Four quadcopter arms meet at the centre of the frame, and this piece closes their roots from below against a deck above. Measured from the centre, ten M3 screws pass through it at (±36.8, ±47.7), (±15.7, ±42.4) and (0, ±37.3) mm. The roots leave a 40 x 44 mm well in the middle. In it are the heads of four board screws, up to 5.7 mm across, on a 30.5 mm square or, with smaller boards, on a 20 mm square; these must go in and out from below. Thrust bends the arms upward, so each root pulls outward on this piece with up to about 900 N. A slung payload adds 118 N downward at the centre. It works outdoors, and 2,000 are needed a year.

This piece mostly works in tension, which suits flat carbon-epoxy sheet, 3 mm thick and routed in one set-up.

Both board squares share the same diagonals, so four diagonal slots serve both. They are 6 mm wide and pass a 5.7 mm head with 0.15 mm a side. The two roots on one side pull 1,800 N together. Across the slots and inner screw holes about 250 mm² is left, so the mean stress is 7 MPa; peaks at the slot ends are to be tested. The payload pulls the plate away from the roots, so it hangs from the screws and bends over the 74.6 mm between the two at (0, ±37.3): on the 14 mm wide strip between the slots alone, 118 × 74.6 / 4 / 21 = 105 MPa, against 500 MPa along the fibres.

The ten holes are 3.1 mm, a close fit, so that little movement is possible if friction gives way. Lobes reach 8 mm beyond the outer screws. Corners of 4 mm radius or more let one 4 mm cutter do the whole outline.

The part in CadQuery (millimetres):

```python
"""Clamp plate. Closes the arm roots from below; its slots let a driver reach the screws of a 20 or 30.5 mm stack."""

from math import cos, radians, sin, sqrt, tan
import cadquery as cq

CLAMP_T = 3
M3_CLOSE = 3.1  # for the ten screws that pin the arm roots
WHEELBASE = 575
MOTOR_Y = 185.5
MOTOR_X = sqrt((WHEELBASE / 2) ** 2 - MOTOR_Y**2)
ARM_ANGLE = 37  # from the cross axis
ROOT_BOLT_AT = -229
KEY_BOLT_Y = 37.3
INNER_POST = (15.7, 42.4)
WAIST_W, WAIST_R = 65.5, 4
LOBE_AT, LOBE_R = -221, 4.5
LOBE_SIDE, LOBE_SIDE_ANGLE = -10, 45  # the flank that runs to the waist: its corner across the arm, its slope in plan
LOBE_END, LOBE_END_ANGLE = 8, 25  # the flank that runs to the nose or tail
STACK = 30.5
MINI_STACK = 20
CLAMP_L = 106.5
ACCESS_W = 6


def on_arm(along, across=0):
    """A place on the rear right arm, in the frame's plan."""
    c, s = cos(radians(ARM_ANGLE)), sin(radians(ARM_ANGLE))
    return MOTOR_X + along * c - across * s, MOTOR_Y + along * s + across * c


def line_at(point, angle, x=None, y=None):
    """Where the line through a point at an angle reaches x, or y."""
    slope = tan(radians(angle))
    return (x, point[1] + (x - point[0]) * slope) if y is None else (point[0] + (y - point[1]) / slope, y)


def pair(x, y):
    return [(-x, y), (x, y)]


def four(x, y):
    return pair(x, -y) + pair(x, y)


def other_side(corners):
    return [(-x, y, r) for x, y, r in reversed(corners)]


def other_end(corners):
    return [(x, -y, r) for x, y, r in reversed(corners)]


def rounded_plate(corners, thickness):
    """A plate with straight edges between rounded corners."""
    body = cq.Workplane("XY").polyline([(x, y) for x, y, _ in corners]).close().extrude(thickness)
    for x, y, r in corners:
        body = body.edges(cq.selectors.NearestToPointSelector((x, y, thickness / 2))).fillet(r)
    return body


SIDE_CORNER, END_CORNER = on_arm(LOBE_AT, LOBE_SIDE), on_arm(LOBE_AT, LOBE_END)
LOBE = [(*line_at(SIDE_CORNER, LOBE_SIDE_ANGLE, x=WAIST_W / 2), WAIST_R), (*SIDE_CORNER, LOBE_R), (*END_CORNER, LOBE_R)]
ROOT_BOLTS = four(*on_arm(ROOT_BOLT_AT))
KEY_BOLTS = [(0, -KEY_BOLT_Y), (0, KEY_BOLT_Y)]
INNER_POSTS = four(*INNER_POST)

quarter = LOBE + [(*line_at(END_CORNER, LOBE_END_ANGLE, y=CLAMP_L / 2), WAIST_R)]
half = other_end(quarter) + quarter
inner, outer = MINI_STACK / sqrt(2), STACK / sqrt(2)
plate = (
    rounded_plate(half + other_side(half), CLAMP_T)
    .polarArray((inner + outer) / 2, 45, 360, 4)
    .slot2D(outer - inner + ACCESS_W, ACCESS_W)
    .cutBlind(CLAMP_T)
    .pushPoints(ROOT_BOLTS + KEY_BOLTS + INNER_POSTS)
    .circle(M3_CLOSE / 2)
    .cutBlind(CLAMP_T)
)

result = plate
```
